- Spur gear on an upright hexagon shaft in a robot's wheel module. It serves in two places: as an idler in the drive, and as the driven gear of the steering.
- Mates, all module 1.25, 20°, profile shift +0.3: a 14-tooth motor pinion at 38.75 mm centres, or a 15-tooth one at 39.375 mm; the idler also meets a 49-tooth gear at 60.625 mm. All are hardened steel, with teeth 8 or 9 mm wide.
- Shaft: hexagon, 9.525 mm across flats. In the steering a pulley on the same shaft ends 8 mm below the teeth, and this part rests on it.
- Motor torque at peak: 1.5 N m, in both directions.
- Must not slide along the shaft; removable with a hand key.
- Open to dust, greased. Mass matters.
- 16 a year.

The centre distances settle the teeth: 2 x 38.75 / 1.25 - 14 = 48, and the other two mates give 48 as well. Since the mates have a shift of +0.3 at standard centres, this gear takes -0.3, which makes it 61.75 mm over the tips.

At peak the 14-tooth pinion pushes with 1.5 / 0.00875 = 171 N. On a face 8 mm wide that bends the teeth with roughly 45 MPa, so steel isn't needed. In 7075 the gear weighs about a third as much. Its weak point is wear against hard steel, and so the flanks are hard-anodised after hobbing.

The steering shaft carries up to 1.5 x 48 / 15 = 4.8 N m. A broached hexagon bore, 9.585 mm across flats, takes that without a key. The hub is 20 mm across and 8 mm long, which fills the space down to the pulley and gives room for one M4 set screw at half its height. That screw only stops the gear from sliding.

The model, in build123d:

```python
"""Shaft gear."""

import math
from build123d import *

EDGE = 0.3  # lead-in on shafts and bores
SMALL_HEX = 9.525
HEX_PLAY = 0.06


def polar(r, angle, about=(0, 0)):
    return about[0] + r * math.cos(math.radians(angle)), about[1] + r * math.sin(math.radians(angle))


def heading(a, b):
    return math.degrees(math.atan2(b[1] - a[1], b[0] - a[0]))


GEAR_M = 1.25
GEAR_W = 8
SHIFT = 0.3
BACKLASH = 0.1
SHAFT_GEAR_N = 48
GEAR_HUB_D, GEAR_HUB_H = 20, 8


def around(circles):
    """The face that a taut band encloses, led anticlockwise round circles (x, y, r); it passes inside those with r < 0."""
    runs = []
    for (x0, y0, r0), (x1, y1, r1) in zip(circles, [*circles[1:], circles[0]]):
        normal = heading((x0, y0), (x1, y1)) - math.degrees(math.acos((r0 - r1) / math.dist((x0, y0), (x1, y1))))
        runs.append((polar(r0, normal, (x0, y0)), polar(r1, normal, (x1, y1)), normal))
    edges = []
    for (x, y, r), (_, arrive, before), (leave, end, after) in zip(circles, [runs[-1], *runs], runs):
        if math.dist(arrive, leave) > 1e-6:
            turn = (after - before) % 360 if r > 0 else -((before - after) % 360)
            edges.append(Edge.make_three_point_arc(arrive, polar(r, before + turn / 2, (x, y)), leave))
        edges.append(Edge.make_line(leave, end))
    return Face(Wire(edges))


def rounded(corners, radius=0):
    """A polygon through corners (x, y) or (x, y, r), each rounded with its own radius or the common one."""
    if sum(a[0] * b[1] - b[0] * a[1] for a, b in zip(corners, [*corners[1:], corners[0]])) < 0:
        corners = corners[::-1]
    circles = []
    for a, b, c in zip([corners[-1], *corners], corners, [*corners[1:], corners[0]]):
        turn = (heading(b, c) - heading(a, b) + 180) % 360 - 180
        r = math.copysign(b[2] if len(b) > 2 else radius, turn)
        circles.append((*polar(r / math.cos(math.radians(turn / 2)), heading(a, b) + turn / 2 + 90, b), r))
    return around(circles)


def toothed(count, tooth):
    """A face of count teeth; tooth lists the points (radius, angle) of one pitch, as a run of three-point arcs."""
    points = [polar(r, a + 360 * k / count) for k in range(count) for r, a in tooth]
    points.append(points[0])
    return Face(Wire([Edge.make_three_point_arc(*points[i:i + 3]) for i in range(0, len(points) - 1, 2)]))


def flank(module, teeth, shift, backlash, r):
    """Half the angle that a 20 degree involute tooth covers at radius r."""
    pitch_r, alpha = module * teeth / 2, math.radians(20)
    roll = math.acos(min(pitch_r * math.cos(alpha) / r, 1))
    half = (module * (math.pi / 2 + 2 * shift * math.tan(alpha)) - backlash) / (2 * pitch_r)
    return math.degrees(half + math.tan(alpha) - alpha - math.tan(roll) + roll)


def tip_diameter(teeth, shift=0):
    return GEAR_M * (teeth + 2 + 2 * shift)


def spur(teeth, shift=0):
    tip = tip_diameter(teeth, shift) / 2
    root = tip - 2.25 * GEAR_M
    form = max(root + 0.4 * GEAR_M, GEAR_M * teeth / 2 * math.cos(math.radians(20)))
    side = [(r, flank(GEAR_M, teeth, shift, BACKLASH, r)) for r in (form, (form + tip) / 2, tip)]
    return toothed(teeth, [*[(r, -a) for r, a in side], (tip, 0), *side[::-1], (root, 180 / teeth)])


def hexagon(across):
    return rounded([polar(across / math.sqrt(3), a) for a in range(0, 360, 60)])


def skin(steps, way=1, edge=EDGE):
    """Points (r, z) along steps (diameter, length) from z = 0 up, with the standing corners chamfered. way: 1 outside, -1 in a bore."""
    points, z = [], 0
    for k, (d, length) in enumerate(steps):
        below, above = (way * (d - steps[i][0]) if 0 <= i < len(steps) else math.inf for i in (k - 1, k + 1))
        points += [(d / 2 - way * edge, z), (d / 2, z + edge)] if below > 3 * edge > 0 and length > 2 * edge else [(d / 2, z)]
        z += length
        points += [(d / 2, z - edge), (d / 2 - way * edge, z)] if above > 3 * edge > 0 and length > 2 * edge else [(d / 2, z)]
    return points


def section(steps, bore=None, edge=EDGE):
    """Half the section of a turned piece, in the XZ plane."""
    outside = skin(steps, 1, edge)
    inside = skin(bore, -1, edge) if bore else [(0, 0), (0, outside[-1][1])]
    return Plane.XZ * rounded(outside + inside[::-1])


def holes(points, d):
    return [Pos(*p[:2]) * Face(Wire.make_circle(d / 2)) for p in points]


def at(z, shape):
    """Faces lifted to the height z."""
    return Sketch([Pos(0, 0, z) * f for s in (shape if isinstance(shape, list) else [shape]) for f in s.faces()])


SHAFT_GEAR_STEPS = [(GEAR_HUB_D, GEAR_HUB_H), (tip_diameter(SHAFT_GEAR_N, -SHIFT), GEAR_W)]

with BuildPart() as gear:
    revolve(section([SHAFT_GEAR_STEPS[0], (GEAR_HUB_D + 1, 1)]), Axis.Z)
    extrude(at(GEAR_HUB_H, spur(SHAFT_GEAR_N, -SHIFT)), GEAR_W)
    extrude(hexagon(SMALL_HEX + HEX_PLAY), GEAR_HUB_H + GEAR_W, mode=Mode.SUBTRACT)
    with BuildSketch(Plane.XZ):
        add(holes([(0, GEAR_HUB_H / 2)], 4))
    extrude(amount=-GEAR_HUB_D, mode=Mode.SUBTRACT)

result = gear.part
```
